At the negative end of a four-cell battery tray, this part takes the current from the last cell's spring to a soldered lead. Positions count from the cell's axis, with up toward the tray's roof.

- It pushes up into a plastic slot, 9.4 wide and 0.5 thick at its inner end, which is 4.5 above the axis. From there down it widens by 0.5° a side. It must stay there without glue.
- The slot is open toward the cell over a width of 6.6.
- The spring is 5.4 outside, of 0.5 wire, and must be fixed to this part. It pushes with up to 6 N.
- An opening of 3.4 x 2 leads up through the roof, whose top is at 8.9. The deck above is at 15.3.
- The lead is 1 mm over its insulation and carries 0.1 A in pulses.
- Indoor use; 100,000 a year.

Strip of DC01 steel, 0.4 thick, slides into the 0.5 slot. It is blanked and formed in a progressive die and then nickel-plated, which keeps the contact clean and takes solder. The part need not flex, since the coil spring does that, so soft steel will do.

The plate is 9 x 9 mm. Two teeth on each side bring it to 9.8 over the points. They sit 2.5 and 6.5 below the slot's inner end, where its draft leaves the upper pair a bite of 0.18 a side and the lower pair 0.14.

A collar is drawn up from the strip, 4.2 across, to enter the spring's 4.4 mm bore. It stands 1.0 high. The 0.5 wire takes up half of that, and the rest is flared over the end coil to hold it.

A tail 3 wide rises through the roof to 12.5 above the axis, 2.8 short of the deck. Its 1.5 mm eye for the lead is centred 2.1 above the roof, where an iron can reach it.

CAD program (CadQuery, mm):

```python
"""Minus terminal, lying on its back: the origin is on the cell's axis, y points up to the roof and z toward the cell."""

import cadquery as cq

STRIP_T = 0.4
CONTACT_W = 9
CONTACT_H = 9
TOOTH = 0.4
TOOTH_Y = 2
TOOTH_L = 2
COLLAR_D, COLLAR_H = 3.8, 1
TAIL_W, TAIL_L, EYE_D, EYE_UP = 3, 8, 1.5, 11


def contact_outline():
    """Two teeth on each side bite into the slot."""
    x, y = CONTACT_W / 2, CONTACT_H / 2
    side = [(x, -y)]
    for t in (-TOOTH_Y, TOOTH_Y):
        side += [(x, t - TOOTH_L / 2), (x + TOOTH, t - TOOTH / 2), (x + TOOTH, t + TOOTH / 2), (x, t + TOOTH_L / 2)]
    side += [(x, y), (TAIL_W / 2, y), (TAIL_W / 2, y + TAIL_L)]
    return side + [(-u, v) for u, v in reversed(side)]


outline = contact_outline()
blank = cq.Sketch().polygon(outline + outline[:1]).vertices().fillet(STRIP_T / 2)

plate = cq.Workplane("XY").placeSketch(blank).extrude(STRIP_T)
eye = cq.Workplane("XY").center(0, EYE_UP).circle(EYE_D / 2).extrude(STRIP_T)
collar = cq.Workplane("XY").circle((COLLAR_D + STRIP_T) / 2).extrude(STRIP_T + COLLAR_H)
bore = cq.Workplane("XY").circle(COLLAR_D / 2).extrude(STRIP_T + COLLAR_H)

result = plate.cut(eye).union(collar).cut(bore)
```
